Carry a 148 mm round pallet of 40 kg by its groove, 12.2 mm high and 134 across. Datum: pallet centre, underside z 0, x towards the robot.

- Two clamp levers, 6.8 mm thick, span x −10 to 117 and swing 5 degrees on 8 mm sleeves at x 74.5, y ±73.5, z 6.5. Shut, they rest at y ±66.5.
- Springs 6.5 mm across, 17.5 long, push them out at x 58.
- An upright 40 mm piston at x 110.5, with a 7 mm guide bore, drives 6 mm rods along y at z 6.5. A 60 mm lid, 3 thick, has four M4 screws, 35 mm square.
- The robot's block sits at z 20 behind x 142.7, and reaches down round the tongue's sides and end: its recess is 78.4 mm wide and ends at x 164.7, with corners of 5.5 mm radius inside and 5 mm at the mouth. It takes M8 bolts at x 153.5, y ±13.5 and ±29.5; 5 mm dowels at x 147.5, y ±21.5; air at x 152.

Nothing below z 0. Oil and debris. 200 a year.

The weight is modest, but the slots leave thin metal, so I choose 7075-T6, hard anodised. It is milled from plate: most faces need machining anyway, and 200 a year won't pay for a casting tool.

The rim is 12 mm high, for 0.2 mm of play in the groove, and the seat above it is 148.4 mm across. At 20 mm thickness, a 7 mm slot round each lever leaves cheeks of 3 and 10 mm. With 200 N on an arm beside the pallet's centre, the upper cheek alone sees about 18 MPa, 40 mm back.

The pivot bores come from below and end at a shoulder at z 13, so tightening a pivot can't squeeze the slot. The cylinder keeps a 2 mm floor and a post that guides the piston and stops it. A flat on the post lets air out of the guide bore. Bevels at the tips lead them into the groove, and bolt heads sink into the tongue's underside.

CAD program (build123d, mm):

```python
"""Fork."""

from math import hypot, radians, tan
from build123d import *

lead, small_lead = 0.5, 0.3  # lead-in chamfers of bores and shaft ends
ream_stock, ream_runout = 0.2, 0.6  # a blind reamed hole's pilot is so much narrower and deeper
tap_lead, tap_room = 3, 1.6  # pitches: a blind tap goes so far past the last full turn, and its core hole so far past the tap
coarse_pitch = {4: 0.7, 5: 0.8, 8: 1.25}
clear_hole = {4: 4.5, 5: 5.5, 8: 9}
pallet_d, pallet_play = 148, 0.4
ledge_w, rim_h = 3, 12
seat_r = (pallet_d + pallet_play) / 2
rim_r = seat_r - ledge_w
rim_chamfer = 1
notch_w, notch_x, notch_r = 28, 77, 8
fork_t, fork_w = 20, 177
fork_chamfer = 0.8
elbow_x, shoulder_x, rear_x, rear_w = 5.5, 100.5, 142.5, 117
corner_r, rear_corner_r = 6, 1.5
tip_angle, tip_r = 30, 1.5
flare_x, flare_angle = -11, 10
top_bevel_x, low_bevel_x, bevel_angle = 0, -12, 28
tongue_w, tongue_root_r = 78, 4.5
tongue_l, tongue_r = 22, 6  # the tongue's end, under the block
slot_h, slot_z, slot_x, slot_floor = 7, 6.5, -8.5, 66.5
slot_chamfer = 0.5
pivot_x, pivot_y = 74.5, 73.5  # the two bores keep their distance within 0.02
pivot_bore_d, pivot_bore_h = 8, 13
pivot_screw_d = 5
pivot_cbore_d, pivot_cbore_depth = 10, 5.5
finger_spring_x, spring_hole_d, spring_hole_depth = 58, 6.8, 17.5
cover_x = 110.5
cover_recess_d = 60.5
cover_screw_pitch, cover_screw_d = 35, 4
cover_t, cover_screw_l = 3, 12
cylinder_d, cylinder_floor, cylinder_bored_z = 40, 2, 9.2
guide_d, guide_play, post_top, post_lead, post_flat = 7, 0.12, 9, 0.4, 0.6  # the flat lets air out of the piston's guide bore
vent_r, vent_w, vent_depth, drain_d = 25, 6, 0.2, 3  # the room above the piston breathes and drains here; the seal's lead-in runs on under it
seal_lead, seal_lead_angle = 0.4, 60  # lead-ins that an O-ring passes
cam_foot_d = 32.4
rod_bore_d = 6
air_x = 152
air_d = 3
plug_d = 5
plug_l = 6
plug_sunk = 0.5
port_seat_d = 6
port_seat_depth = 0.75
bolt_d = 8
bolt_cbore_d = 14
bolt_cbore_depth = 10
bolt_x, bolt_ys = 153.5, (29.5, 13.5)
dowel_d = 5
dowel_x = 147.5
dowel_y = 21.5
dowel_in_fork = 8
sides = (-1, 1)  # left, right
tongue_x = rear_x + tongue_l
tip_x = ((rim_r + flare_x * tan(radians(flare_angle)) - fork_w / 2 + elbow_x * tan(radians(tip_angle)))
         / (tan(radians(tip_angle)) + tan(radians(flare_angle))))
tip_y = rim_r + (flare_x - tip_x) * tan(radians(flare_angle))
pivots = [(pivot_x, side * pivot_y) for side in sides]
bolts = [(bolt_x, side * y) for y in bolt_ys for side in sides]
dowels = [(dowel_x, side * dowel_y) for side in sides]
cover_holes = [(a * cover_screw_pitch / 2, b * cover_screw_pitch / 2) for a in sides for b in sides]
cover_z = fork_t - cover_t
cover_thread_depth = cover_screw_l - cover_t + tap_lead * coarse_pitch[cover_screw_d]
plug_thread_depth = plug_sunk + plug_l + tap_lead * coarse_pitch[plug_d]
air_hole_depth = tongue_x - cover_x - cylinder_d / 2 + 1


def corners(sketch, x, y):
    """The sketch's corners at (x, y) and (x, -y)."""
    return [v for v in sketch.vertices() if hypot(v.X - x, abs(v.Y) - abs(y)) < 0.01]


def both_halves(half):
    return half + [(x, -y) for x, y in reversed(half)]


def core_depth(thread_depth, pitch):
    """A blind thread's core hole runs on past it."""
    return thread_depth + tap_room * pitch


def drill(d, depth, mouth=0.0, angle=90):
    """A hole down from each current location, with a lead-in so wide at its mouth."""
    down = (Align.CENTER, Align.CENTER, Align.MAX)
    Cylinder(d / 2, depth, align=down, mode=Mode.SUBTRACT)
    if mouth:
        Cone(d / 2, d / 2 + mouth, mouth / tan(radians(angle / 2)), align=down, mode=Mode.SUBTRACT)


def ream(d, depth):
    drill(d, depth, lead)
    drill(d - ream_stock, depth + ream_runout)


def tap(d, pitch, depth, mouth=0.0):
    drill(d, depth, mouth)
    drill(round(d - pitch, 1), core_depth(depth, pitch))


def fork_outline(root_r=tongue_root_r):
    with BuildSketch() as plan:
        Polygon(*both_halves([(tongue_x, tongue_w / 2), (rear_x, tongue_w / 2), (rear_x, rear_w / 2), (shoulder_x, fork_w / 2),
                              (elbow_x, fork_w / 2), (tip_x, tip_y), (flare_x, rim_r), (0, rim_r)]), align=None)
        Circle(rim_r, mode=Mode.SUBTRACT)
        RectangleRounded(2 * notch_x, notch_w, notch_r, mode=Mode.SUBTRACT)
        fillet(corners(plan, elbow_x, fork_w / 2) + corners(plan, shoulder_x, fork_w / 2), corner_r)
        fillet(corners(plan, rear_x, rear_w / 2), rear_corner_r)
        fillet(corners(plan, rear_x, tongue_w / 2), root_r)
        fillet(corners(plan, tongue_x, tongue_w / 2), tongue_r)
        fillet(corners(plan, tip_x, tip_y), tip_r)
    return plan.sketch


def seat_outline():
    with BuildSketch() as plan:
        Circle(seat_r)
        Rectangle(seat_r, 2 * seat_r, align=(Align.MAX, Align.CENTER))
    return plan.sketch


def upper_outline():
    """The fork above its ledge, out to just past where the tips' bevel reaches the ledge."""
    end_x = top_bevel_x - (fork_t - rim_h) / tan(radians(bevel_angle)) - lead
    with BuildSketch() as plan:
        add(fork_outline())
        add(seat_outline(), mode=Mode.SUBTRACT)
        split(bisect_by=Plane.YZ.offset(end_x))
    return plan.sketch


def post_outline():
    with BuildSketch() as plan:
        with Locations((cover_x, 0)):
            Circle((guide_d - guide_play) / 2)
        split(bisect_by=Plane.YZ.offset(cover_x + guide_d / 2 - post_flat), keep=Keep.BOTTOM)
    return plan.sketch


with BuildPart() as fork:
    # The rim enters the pallet's groove; the seat above it holds the pallet's flange
    extrude(fork_outline(), amount=rim_h, dir=(0, 0, 1))
    extrude(Plane.XY.offset(rim_h) * upper_outline(), amount=fork_t - rim_h, dir=(0, 0, 1))
    for face in (0, -1):
        chamfer(fork.faces().sort_by(Axis.Z)[face].edges(), fork_chamfer)

    # Bevels that lead the tips into the groove
    with BuildSketch(Plane.XZ):
        Polygon((top_bevel_x, fork_t), (tip_x, fork_t), (tip_x, fork_t - (top_bevel_x - tip_x) * tan(radians(bevel_angle))), align=None)
        Polygon((low_bevel_x, 0), (tip_x, (low_bevel_x - tip_x) * tan(radians(bevel_angle))), (tip_x, 0), align=None)
    extrude(amount=fork_w, both=True, mode=Mode.SUBTRACT)
    ledge = fork.edges().filter_by_position(Axis.Z, rim_h - 0.001, rim_h + 0.001)
    chamfer([e for e in ledge if hypot(max(e.center().X, 0), e.center().Y) < rim_r + rim_chamfer], rim_chamfer)

    # Finger slots, open to the flanks; in their floors the push rods' bores and the finger springs' holes
    for side in sides:
        floor = Plane((0, side * slot_floor, slot_z), x_dir=(1, 0, 0), z_dir=(0, side, 0))
        with BuildSketch(floor):
            SlotCenterPoint((rear_x, 0), (slot_x, 0), slot_h)
        extrude(amount=fork_w / 2, mode=Mode.SUBTRACT)
        with BuildSketch(Plane.YZ):
            with Locations((side * (fork_w / 2 + slot_h / 2), slot_z)):
                RegularPolygon(slot_h + slot_chamfer, 4)
            with Locations((side * (fork_w / 2 - slot_chamfer), slot_z)):
                Rectangle(2 * slot_h, 2 * fork_t, align=(Align.MIN if side > 0 else Align.MAX, Align.CENTER), mode=Mode.INTERSECT)
        extrude(amount=rear_x, mode=Mode.SUBTRACT)
        with Locations(floor), Locations((cover_x, 0)):
            drill(rod_bore_d, slot_floor - cam_foot_d / 2, seal_lead, seal_lead_angle)
        with Locations(floor), Locations((finger_spring_x, 0)):
            drill(spring_hole_d, spring_hole_depth)

    # Cover recess; under it the cylinder with its post and vent, and the cover's threads
    with Locations((cover_x, 0, fork_t)):
        drill(cover_recess_d, cover_t, small_lead)
    with Locations((cover_x, 0, cover_z)):
        drill(cylinder_d, cover_z - cylinder_bored_z, seal_lead, seal_lead_angle)
        drill(cylinder_d - ream_stock, cover_z - cylinder_floor)
    extrude(post_outline(), amount=post_top, dir=(0, 0, 1))
    chamfer(fork.faces().filter_by_position(Axis.Z, post_top - 0.001, post_top + 0.001).filter_by(Plane.XY).edges(), post_lead)
    with BuildSketch(Plane.XY.offset(cover_z)):
        SlotCenterPoint((cover_x - cylinder_d / 2, 0), (cover_x - vent_r, 0), vent_w)
    extrude(amount=-vent_depth, mode=Mode.SUBTRACT)
    with Locations((cover_x - vent_r, 0, cover_z)):
        drill(drain_d, cover_z)
    with Locations((cover_x, 0, cover_z)), Locations(cover_holes):
        tap(cover_screw_d, coarse_pitch[cover_screw_d], cover_thread_depth, small_lead)

    # Pivots: screw head above, sleeve from below
    with Locations([(x, y, fork_t) for x, y in pivots]):
        drill(pivot_cbore_d, pivot_cbore_depth, lead)
        drill(clear_hole[pivot_screw_d], fork_t)
    with Locations([Location((x, y, 0), (180, 0, 0)) for x, y in pivots]):
        drill(pivot_bore_d, pivot_bore_h, lead)

    # Tongue: bolts from below, and dowels
    with Locations([Location((x, y, 0), (180, 0, 0)) for x, y in bolts]):
        drill(bolt_cbore_d, bolt_cbore_depth, lead)
        drill(clear_hole[bolt_d], fork_t)
    with Locations([(x, y, fork_t) for x, y in dowels]):
        ream(dowel_d, dowel_in_fork)

    # Air way: down from the port seal's seat, and in from the tongue's end, where a plug shuts it
    with Locations((air_x, 0, fork_t)):
        drill(port_seat_d, port_seat_depth)
        drill(air_d, fork_t - slot_z)
    with Locations(Location((tongue_x, 0, slot_z), (0, 90, 0))):
        drill(plug_d, plug_thread_depth, small_lead)
        drill(plug_d - coarse_pitch[plug_d], air_hole_depth)

result = fork.part
```
